- Joins a robot's lifting carriage to its swinging upper arm. 300 a year, indoors.
- Datum: shoulder axis, at the upper face of its bearing; y points back to the column.
- Bearing below: inner ring bore 55, eight M5 on a 65 circle; outer ring 120 across, turning, 3 mm proud of the arm. A 5 mm pin at y 22 rises 3.5 mm.
- Carriage face at y 105: M6 screws at x ±36, z 14 and 73; 5 mm pins at (−36, 61.5) and (36, 25.5).
- Column face at y 75. Only its two slots, x 22 to 50 on either side, let anything through; their front edges are rounded to 3 mm.
- A 14 mm cable bundle arrives at x 36, z 43.5, through two bushes made for a 17 mm hole, and leaves down the axis, there 12 mm thick. It is tied to an anchor held by two M3 screws at x ±5, y 41. A 24 × 68 mm junction board goes inside.
- A 16 mm steel pin at radius 52.5, 19 mm tall, swings with the arm. It must stop at ±91° on pads 20 mm long, 12 wide and 18 tall, at up to 2.8 kN.
- Arm load: 47 N m tilt, 124 N down.

The housing must pass tilt from a ring to two narrow slots, and hide the wiring on the way. I mill it from 6061 as a tub, open at the top under a lid, with 5 mm side walls and a 12 mm rear wall.

Two legs 24 mm wide leave 2 mm on each side in the slots, and the 7.5 mm fillets at their roots clear the slots' rounded edges by 1 mm. At their ends the moment is 47 + 124 × 0.105 = 60 N m. Over 59 mm of screw spacing that is 1.0 kN, shared by two M6.

Underneath, a hub sits on the inner ring and a short spigot centres it. The rim hangs 2 mm down round the outer ring with a 1 mm gap, 1.5 mm along the stop pin's groove, and ends 1 mm above the arm, as a labyrinth against dust.

The stop pin runs in a milled groove whose end walls back the pads, so no separate bracket takes the 2.8 kN. The groove leaves a 6 mm floor above it. The right leg is bored 17 mm for the cables and opened at its mouth, where they turn in.

The model, in CadQuery:

```python
"""Shoulder housing. z = 0 is the rim's lower edge, 2 mm below the bearing's upper face."""

import math
import cadquery as cq

SHOULDER_Y = -150
SHOULDER_RANGE = 90
HOUSING_Z = 667
ARM_Z = 574
PITCH = {3: 0.5, 4: 0.7, 5: 0.8, 6: 1.0}
CLEAR = {3: 3.4, 4: 4.5, 5: 5.5, 6: 6.6, 8: 9}
SLIP = 0.02
LID_T = 3.04
LEAD_IN = 0.5
CORNER_R = 7.5
LOBE_R = 3.5
CARRIAGE_Z = 712.5
LEG_X = (24, 48)
LEG_Y = -45
FORK = 25
LEG_MID = sum(LEG_X) / 2
LEG_MOUTH = 15
LEG_SCREWS = [(x, z) for x in (-LEG_MID, LEG_MID) for z in (-29.5, 29.5)]
LEG_DOWELS = [(-LEG_MID, 18), (LEG_MID, -18)]
BOARD_EDGE = 4
SHOULDER_R, HOUSING_H, HOUSING_BACK, HOUSING_STEP = 65, 85, 73, 6
HOUSING_WALL, HOUSING_REAR, HOUSING_FLOOR, HOUSING_RIM = 5, 12, 28, 2
WELL_R, WELL_FLOOR = 37.5, 12  # for the screws of the hub
HOUSING_LOBES = [(x * 57.5, 36) for x in (-1, 1)] + [(x * 57.5 * math.cos(math.radians(45)), -57.5 * math.sin(math.radians(45))) for x in (-1, 1)]
SHOULDER_BORE, LEG_BORE, HUB_R, SPIGOT_L = 32, 17, 39.5, 4
HUB_DOWEL = (0, 22)  # takes the 5 mm pin from below
JUNCTION_SIZE, JUNCTION_AT = (24, 68), (-41, 12)  # the board where the harness parts
JUNCTION_HOLES = [(0, b * (JUNCTION_SIZE[1] / 2 - BOARD_EDGE)) for b in (-1, 1)]
STOP_OVER = 1  # degrees past the arm's range at which the pin meets its pads
STOP_PIN = (16, 19)
STOP_GROOVE = (42, 61.5)
STOP_ROOF = 22
STOP_CORNER = 3
SHOULDER_PAD = (12, 20, 18)
ANCHOR_R = 41
HARNESS_D = 12
ANCHOR_FEET = [(x, ANCHOR_R - HARNESS_D / 2) for x in (-5, 5)]
BIG_RING = dict(d=55, od=120, b=15, pci=65, pco=105)
NECK_SEAT = 80


def polar(r, angle):
    return (r * math.cos(math.radians(angle)), r * math.sin(math.radians(angle)))


def on_z(z):
    """A level workplane that looks up."""
    return cq.Workplane("XY", origin=(0, 0, z))


def shifted(points, by):
    return [(x + by[0], y + by[1]) for x, y in points]


def hole(body, plane, points, d, depth):
    return body.copyWorkplane(plane).pushPoints(points).hole(d, depth)


def tapped(body, plane, points, m, depth):
    """A blind thread has two pitches of tap drill under it."""
    body = hole(body, plane, points, m, depth)
    return hole(body, plane, points, m - PITCH[m], depth + 2 * PITCH[m])


def drum(r, z0, z1):
    return on_z(z0).circle(r).extrude(z1 - z0)


RING_TOP = ARM_Z + NECK_SEAT + BIG_RING["b"] - HOUSING_Z  # the bearing's upper face, in the housing


def housing_block(inset, back, z0, z1):
    """The housing's outline, round in front and square behind, between two levels."""
    r = SHOULDER_R - inset
    return (
        on_z(z0)
        .moveTo(r, 0)
        .lineTo(r, back)
        .lineTo(-r, back)
        .lineTo(-r, 0)
        .threePointArc((0, -r), (r, 0))
        .close()
        .extrude(z1 - z0)
        .edges("|Z and >Y")
        .fillet(CORNER_R + 1 if inset else 3)
    )


def lobe_corner(edge):
    """True where a screw boss meets the wall of the room."""
    c = edge.Center()
    on_wall = math.hypot(c.x, min(c.y, 0)) > SHOULDER_R - HOUSING_WALL - 0.01
    return on_wall and any(math.hypot(c.x - x, c.y - y) < LOBE_R + 0.01 for x, y in HOUSING_LOBES)


PAD_ANGLE = SHOULDER_RANGE + STOP_OVER + math.degrees(math.asin((STOP_PIN[0] + SHOULDER_PAD[1]) / BIG_RING["pco"]))


def stop_groove():
    r0, r1 = STOP_GROOVE
    # The ends lie half a pad beyond the pads' centre lines, parallel to them
    a0, a1 = (PAD_ANGLE + math.degrees(math.asin(SHOULDER_PAD[1] / 2 / r)) for r in (r0, r1))
    return (
        cq.Workplane("XY")
        .moveTo(*polar(r0, -90 - a0))
        .threePointArc((0, -r0), polar(r0, -90 + a0))
        .lineTo(*polar(r1, -90 + a1))
        .threePointArc((0, -r1), polar(r1, -90 - a1))
        .close()
        .extrude(STOP_ROOF)
        .edges("|Z")
        .fillet(STOP_CORNER)
    )


leg_end, mid = LEG_Y - SHOULDER_Y, CARRIAGE_Z - HOUSING_Z

legs = (
    cq.Workplane("XY", origin=(0, HOUSING_BACK, HOUSING_STEP))
    .pushPoints([(-LEG_MID, 0), (LEG_MID, 0)])
    .box(LEG_X[1] - LEG_X[0], leg_end - HOUSING_BACK, HOUSING_H - HOUSING_STEP, centered=(True, False, False))
)
leg_roots = cq.selectors.BoxSelector((-LEG_X[1] - 1, HOUSING_BACK - 1, 0), (LEG_X[1] + 1, HOUSING_BACK + 1, HOUSING_H))
housing = (
    housing_block(0, HOUSING_BACK, HOUSING_STEP, HOUSING_H)
    .union(legs)
    .edges("|Z")
    .edges(leg_roots)
    .fillet(CORNER_R)
    .edges("|Z and >Y")
    .fillet(1.5)
    .faces(">Z")
    .edges()
    .chamfer(LEAD_IN)
    .union(drum(SHOULDER_R, 0, HOUSING_STEP))
)

# Labyrinth over the bearing, hub on its inner ring, pilot in its bore
spigot = drum(BIG_RING["d"] / 2 - 0.01, RING_TOP - SPIGOT_L, RING_TOP).faces("<Z").edges().chamfer(LEAD_IN)
housing = (
    housing.cut(drum(BIG_RING["od"] / 2 + 1, 0, RING_TOP + 1.5))
    .union(drum(HUB_R, RING_TOP, HOUSING_STEP))
    .union(spigot)
)

lobes = on_z(HOUSING_FLOOR).pushPoints(HOUSING_LOBES).circle(LOBE_R).extrude(HOUSING_H - HOUSING_FLOOR)
room = (
    housing_block(HOUSING_WALL, HOUSING_BACK - HOUSING_REAR, HOUSING_FLOOR, HOUSING_H)
    .cut(lobes)
    .edges("|Z")
    .filter(lobe_corner)
    .fillet(CORNER_R)
)
housing = (
    housing.cut(room)
    .cut(housing_block(HOUSING_RIM, HOUSING_BACK - 6, HOUSING_H - LID_T, HOUSING_H))
    .cut(drum(WELL_R, WELL_FLOOR, HOUSING_FLOOR))
    .cut(stop_groove())
)

housing = housing.copyWorkplane(on_z(WELL_FLOOR)).cskHole(SHOULDER_BORE, SHOULDER_BORE + 2 * 2, 90)
housing = (
    housing.copyWorkplane(on_z(WELL_FLOOR))
    .polarArray(BIG_RING["pci"] / 2, 0, 360, 8)
    .hole(CLEAR[5], WELL_FLOOR)
)
hub_face = cq.Workplane(cq.Plane(origin=(*HUB_DOWEL, RING_TOP - SPIGOT_L), xDir=(1, 0, 0), normal=(0, 0, -1)))
housing = hole(housing, hub_face, [(0, 0)], 5 + SLIP, 10)

over_groove, behind = shifted(JUNCTION_HOLES, JUNCTION_AT)
housing = hole(housing, on_z(HOUSING_FLOOR), [over_groove], 3, HOUSING_FLOOR - STOP_ROOF)
housing = tapped(housing, on_z(HOUSING_FLOOR), [behind] + shifted(ANCHOR_FEET, (0, HARNESS_D / 2)), 3, 7)
housing = tapped(housing, on_z(HOUSING_H - LID_T), HOUSING_LOBES, 3, 7)

leg_face = cq.Workplane("ZX", origin=(0, leg_end, mid))  # its local axes are z and x
housing = tapped(housing, leg_face, [(z, x) for x, z in LEG_SCREWS], 6, 15)
housing = hole(housing, leg_face, [(z, x) for x, z in LEG_DOWELS], 5 + SLIP, 10)
housing = hole(housing, leg_face, [(0, LEG_MID)], LEG_BORE, leg_end - HOUSING_BACK + HOUSING_REAR + 2)
mouth = cq.Workplane("XY", origin=(LEG_MID, leg_end - LEG_MOUTH / 2, mid)).box(LEG_X[1] - LEG_X[0], LEG_MOUTH, FORK)
housing = housing.cut(mouth)  # room for the harness to turn in

result = housing
```
